A gloved thumb presses this button to throw the tips off an electronic pipette. Allow 60 N downward at y 28, where y runs forward from the handle's axis and z up from its lower edge.

The button drives a Ø2.5 steel rod. The rod's arm lies at z 101.2, straight from y 17.5 to its end at y 28; behind that it bends down, at 5 mm radius, to y 12.5. The button must come off the arm for service.

The handle's curved front is at y 19.1, about 15 mm in half width. A central slot through it, 5.3 mm wide, runs from z 93.65 up to the cap's underside at z 104. These two ends limit the stroke to 5 mm. A circuit board stands at y 10. The display, below z 86, must stay visible at full press.

It is wiped with 70% ethanol. Quantity: 5,000 a year.

Sixty newtons should go straight into the steel arm, so the socket runs out to y 28, right under the thumb. Over the arm's 10.5 mm of straight length the pressure averages 60/(10.5 × 2.5) = 2.3 MPa. With the thumb over the arm's end it peaks at about four times that, still little for ABS. The shape is moulded.

A tongue about 5 mm wide and 5.25 mm high surrounds the arm and runs in the handle's slot. Its height leaves the 5 mm stroke between the slot's floor and the cap. Three ribs, 9 mm long, grip the rod and let it pull off again. They are crushed by only 0.05 mm, because the tongue's side walls are little over 1 mm thick. A groove under the tongue's rear admits the rod's bend.

The thumb meets a crowned top about 21 mm wide, on a hollow body with walls of mostly 1.5 mm. Its back follows the handle with a 0.2 mm gap. No part of it lies below z 92, so at full press it stays above z 87 and clear of the display. A shallow oval field marks the front.

The model, in FreeCAD:

```python
"""Ejector button. Here y runs backward from the handle's axis, so the front lies at negative y."""

import FreeCAD as App
import Part
from FreeCAD import Vector
from math import cos, radians, sin, tan

DRAFT, FINE = 1, 0.5  # degrees: usual, and on faces that others rest on
LEAN = tan(radians(DRAFT))
CRUSH_RIB = 0.8
CRUSH = 0.1
WALL = 1.5
HANDLE_TOP = 104
HANDLE_ROWS = [  # height, half width, depth to the front and to the back, fullness
    (-13, 11.3, 10.6, 11, 0.5), (0, 11.5, 11.5, 11.5, 0.55), (13, 11.8, 13.2, 12.8, 0.66),
    (26, 12.2, 15.5, 14.3, 0.78), (39, 12.7, 17, 15.2, 0.84), (52, 13.2, 17.8, 15.5, 0.85),
    (65, 13.5, 18, 15.5, 0.85), (78, 13.8, 18, 15.5, 0.85), (91, 14, 18, 15.5, 0.85),
    (104, 14, 18, 15.5, 0.85), (117, 14, 18, 15.5, 0.85)]
SKIN, FASCIA_EDGE = 1.1, -13
BUTTON_ROWS = [  # height, half width, depth forward of FASCIA_EDGE, fullness
    (92, 5, 5.2, 0.6), (95, 8.4, 9.4, 0.6), (98, 10.1, 13.9, 0.6),
    (101, 10.6, 17.6, 0.6), (104, 10.7, 19.9, 0.6), (107, 10.7, 20.8, 0.6)]
BUTTON_TOP = 106.5
BUTTON_CROWN = 2.8
TONGUE = 5
TONGUE_Z = 98.7
ROD = 2.5
ROD_Y = -12.5
ROD_TOP = 101.2
ARM_END = -28
ARM_RADIUS = 5
BOARD_THICK = 1
BOARD_Y = -9
BOARD_FACE = BOARD_Y - BOARD_THICK


def pull(width, low, top, start, end, taper=DRAFT):
    """A block between two heights, from y = start to y = end; its walls lean in by the draft."""
    lean = abs(end - start) * tan(radians(taper))
    (y1, in1), (y2, in2) = sorted([(start, 0), (end, lean)])
    half = width / 2
    return Part.makeWedge(in1 - half, y1, low + in1, low + in2, in2 - half,
                          half - in1, y2, top - in1, top - in2, half - in2)


def rounded(rows, inset=0):
    """A smooth half body in front of y = 0. Fullness 0.55 is an ellipse, 1 a rounded box."""
    wires = []
    for z, half, depth, full in rows:
        a, b, y = half - inset, inset - depth, 0.5
        right = [(a, y), (a - LEAN * depth, y + full * (b - y)), (full * a - LEAN * depth, b)]
        poles = [Vector(px, py, z) for px, py in right]
        poles += [Vector(-px, py, z) for px, py in reversed(right)]
        curve = Part.BSplineCurve()
        curve.buildFromPolesMultsKnots(poles, [4, 2, 4], [0, 1, 2], False, 3)
        base = Part.LineSegment(poles[-1], poles[0])
        wires.append(Part.Wire([curve.toShape(), base.toShape()]))
    return Part.makeLoft(wires, True, False, False, 8)


def grip(inset=0):
    """The handle's front, inset from its outer surface."""
    return rounded([(z, half, front, full) for z, half, front, back, full in HANDLE_ROWS], inset)


def arched(half, low, top, crown, start, end):
    """A drafted block whose upper face is crowned."""
    radius = (half ** 2 + crown ** 2) / (2 * crown)
    length = start - end
    arch = Part.makeCone(radius, radius - LEAN * length, length,
                         Vector(0, start, top - radius), Vector(0, -1, 0))
    return pull(2 * half, low, top + 1, start, end).common(arch)


room = rounded(BUTTON_ROWS, WALL).translated(Vector(0, FASCIA_EDGE, 0.7))
room = room.common(arched(11, 90, BUTTON_TOP - WALL, BUTTON_CROWN, FASCIA_EDGE, -35))
room = room.common(pull(30, 95.5, HANDLE_TOP, FASCIA_EDGE, -35))
# root of the tongue
room = room.cut(pull(TONGUE + 0.2, TONGUE_Z - 0.15, HANDLE_TOP + 1, -25, -35, -FINE))

# a shallow oval field in the front
ellipse = Part.Ellipse(Vector(6.6, FASCIA_EDGE, 99.3), Vector(0, FASCIA_EDGE, 99.3 + 5.2),
                       Vector(0, FASCIA_EDGE, 99.3))
oval = Part.Face(Part.Wire([ellipse.toShape()])).extrude(Vector(0, -25, 0))
oval = oval.cut(rounded(BUTTON_ROWS, 0.3).translated(Vector(0, FASCIA_EDGE, 0)))

button = rounded(BUTTON_ROWS).translated(Vector(0, FASCIA_EDGE, 0))
button = button.common(arched(11, 90, BUTTON_TOP, BUTTON_CROWN, FASCIA_EDGE, -35))
front_edges = [e for e in button.Edges
               if e.CenterOfMass.z > 100 and e.CenterOfMass.y < FASCIA_EDGE - 2]
button = button.makeFillet(0.8, front_edges)
button = button.cut(room).cut(oval)
button = button.cut(grip(-SKIN - 0.2))

# tongue, which runs in the shell's slot
button = button.fuse(pull(TONGUE - 0.1, TONGUE_Z, HANDLE_TOP - 0.05, BOARD_FACE - 0.3, -25, -FINE))

# socket, pushed onto the rod's arm over three crush ribs; it pulls off for service
socket_radius = (ROD + 0.05) / 2
socket_length = BOARD_FACE - ARM_END
button = button.cut(Part.makeCone(socket_radius, socket_radius + socket_length * tan(radians(FINE)),
                                  socket_length, Vector(0, ARM_END, ROD_TOP), Vector(0, 1, 0)))

# crushed by half the usual, as the tongue's walls are thin
rib_place = (ROD + CRUSH_RIB - CRUSH) / 2
ribs = []
for angle in (30, 150, 270):
    x = rib_place * cos(radians(angle))
    z = ROD_TOP + rib_place * sin(radians(angle))
    ribs.append(Part.makeCylinder(CRUSH_RIB / 2, 9, Vector(x, ARM_END + 9, z), Vector(0, -1, 0)))
button = button.multiFuse(ribs)

# way for the rod's bend
button = button.cut(pull(ROD + 0.1, TONGUE_Z - 1, ROD_TOP, ROD_Y - ARM_RADIUS, BOARD_FACE, -FINE))

result = button.removeSplitter()
Part.show(result)
```
